- Closes the opening over a robot's drives and electrics; it comes off for service.
- Datum: the centre of the opening in the deck, which is 330 × 330 with 6 mm corners.
- Twelve M6 threads stand in the deck on a 350 mm square: at the corners, and at 58 either side of the middle of each edge.
- A foam seal lies round the opening. Spacer rings, 12 across and 2 high, stand in it at each screw. The squeezed foam pushes back with about 1 N per mm of edge.
- Two lifting eyes with 30 mm collars stand on the deck at 182 to either side and 201 ahead.
- Must keep out hose jets (IP65), and take radiant heat.
- 100 a year.

A flat plate is enough here, because the spacer rings already set the seal's squeeze. I cut it by laser from 3 mm mild steel, break its edges and paint it. Plastic would not stand the heat.

The plate is 368 mm square, so it laps the opening by 19 mm all round and covers the rings with at least 2.5 mm to spare. Its front edge is at 184, and the eyes' collars begin at 186. The corners have a 10 mm radius.

The thickness follows from the 117 mm between screws. Taking a 40 mm strip along the edge, fixed at the screws, 1 N/mm bows it by 117⁴ / (384 × 210,000 × 90) = 0.03 mm. That is nothing against the seal's squeeze, so no folded rim is needed. Twelve 6.6 mm holes take the screws.

The model, in build123d:

```python
"""Lid."""

from build123d import *

CLEAR = {3: 3.4, 4: 4.5, 5: 5.5, 6: 6.6, 8: 9, 10: 11, 12: 13, 16: 18, 20: 21}
COVER_T = 3
STOP_RING_D = 12
BAY_W = 330
BAY_L = 330
LID_LAP = 18
LID_SCREWS = [(x, y) for x in (-175, -58, 58, 175) for y in (-175, -58, 58, 175) if 175 in (abs(x), abs(y))]


def holes(points, d):
    """Round holes in the open sketch."""
    with Locations(*points):
        Circle(d / 2, mode=Mode.SUBTRACT)


thickness = COVER_T
opening = False

with BuildPart() as lid:
    with BuildSketch():
        RectangleRounded(BAY_W + 2 * LID_LAP + 2, BAY_L + 2 * LID_LAP + 2, 10)
        if opening:
            RectangleRounded(BAY_W, BAY_L, 6, mode=Mode.SUBTRACT)
        holes(LID_SCREWS, STOP_RING_D - 0.5 if opening else CLEAR[6])
    extrude(amount=thickness)

result = lid.part
```
